Where a servo's lead leaves its case, it gets tugged and bent each time the car is worked on. A soft part is needed there to protect the cores and hold them.

- Lead: three cores side by side, each 1.1 mm across, at 1.12 mm pitch.
- Opening: 5.6 mm wide and 2.6 mm high with rounded corners, through an end wall 1.45 mm thick. A seam crosses it, so the part is laid in before the cover closes.
- Inside, a circuit board's edge lies 1.25 mm behind the wall.
- Outside, it may stand out up to 5 mm.
- A pull on the lead must not reach the solder joints, and the part mustn't come out either way.
- Dust, oil and grease; 0 to 40 °C. Full waterproofing isn't needed.
- 10,000 a year.

The seam can do the clamping. I make the neck 2.9 mm high for an opening of 2.6 mm, so closing the cover squeezes it by 0.3 mm. The cores take up 1.1 mm of that height, so the 1.8 mm of rubber is compressed 17% and grips the lead.

That grip alone doesn't keep a pull from the solder joints. The rubber presses with about 1 MPa on 3.34 × 1.45 mm, so 5 N above and 5 N below; at a friction of 0.5 the cores slip at about 5 N, and sooner when oily, while a firm tug is 20 N. So a bead of epoxy beds the three cores on the board, all round, over the 2 mm or so between their joints and the board's edge. As oil can take the rubber's grip away, the bead carries the whole 20 N, about 1.1 MPa on some 18 mm² of insulation; on clean, roughened PVC, epoxy holds about 2 MPa. It doesn't stick to silicone, so the lead must have PVC insulation. The board passes the pull on to the case: its notched corners meet the bosses of the case screws after 0.15 mm, before it can touch the grommet.

The bead is laid once the cores are soldered, and hardens before the grommet is slid up to the board. Meanwhile the cores are held side by side at the board's edge, so that they run straight into the slot. The bead belongs to the board, so the model below has only the grommet.

NBR stands oil and grease, and moulds well at this size. A side core forms the flat slot for the three cores, 1.1 mm high and 3.34 mm wide, right through.

The neck fills the 1.45 mm wall. A flange inside and a collar outside, both 3.5 mm high and 6.2 mm wide, stop it from moving either way. The flange is 0.9 mm thick, which leaves about 0.35 mm to the board.

Beyond the collar, the body tapers to 2.7 mm high at 3.8 mm from the wall. It gets softer toward the tip, so the lead bends in a curve and not at the wall's edge.

CAD program (CadQuery, mm):

```python
"""Grommet. About the lead's axis, X; the case's outer face is at x = 0."""

import cadquery as cq

WALL = 1.45
WIRE_D = 1.1
WIRE_PITCH = 1.12
GROMMET_H, GROMMET_COLLAR, GROMMET_L, GROMMET_TIP_H, GROMMET_R = 3.5, 0.8, 3.8, 2.7, 0.5
GROMMET_W, GROMMET_NECK_H, GROMMET_FLANGE = 6.2, 2.9, 0.9

step = GROMMET_W - GROMMET_H


def section(high):
    return cq.Sketch().rect(high + step, high).vertices().fillet(GROMMET_R).reset()


grommet = cq.Workplane("YZ")
for x, length, high in (
    (-WALL - GROMMET_FLANGE, GROMMET_FLANGE - 0.02, GROMMET_H),
    (-WALL - 0.02, WALL + 0.02, GROMMET_NECK_H),
    (0, GROMMET_COLLAR, GROMMET_H),
):
    grommet = grommet.union(
        cq.Workplane("YZ", origin=(x, 0, 0)).placeSketch(section(high)).extrude(length)
    )

tip = (
    cq.Workplane("YZ", origin=(GROMMET_COLLAR, 0, 0))
    .placeSketch(
        section(GROMMET_H - 0.1),
        section(GROMMET_TIP_H).moved(cq.Location(cq.Vector(0, 0, GROMMET_L - GROMMET_COLLAR))),
    )
    .loft(ruled=True)
)

# slot for the cores; an epoxy bead on the board takes their pull
slot = cq.Workplane("YZ").slot2D(2 * WIRE_PITCH + WIRE_D, WIRE_D).extrude(GROMMET_L, both=True)

result = grommet.union(tip).cut(slot)
```
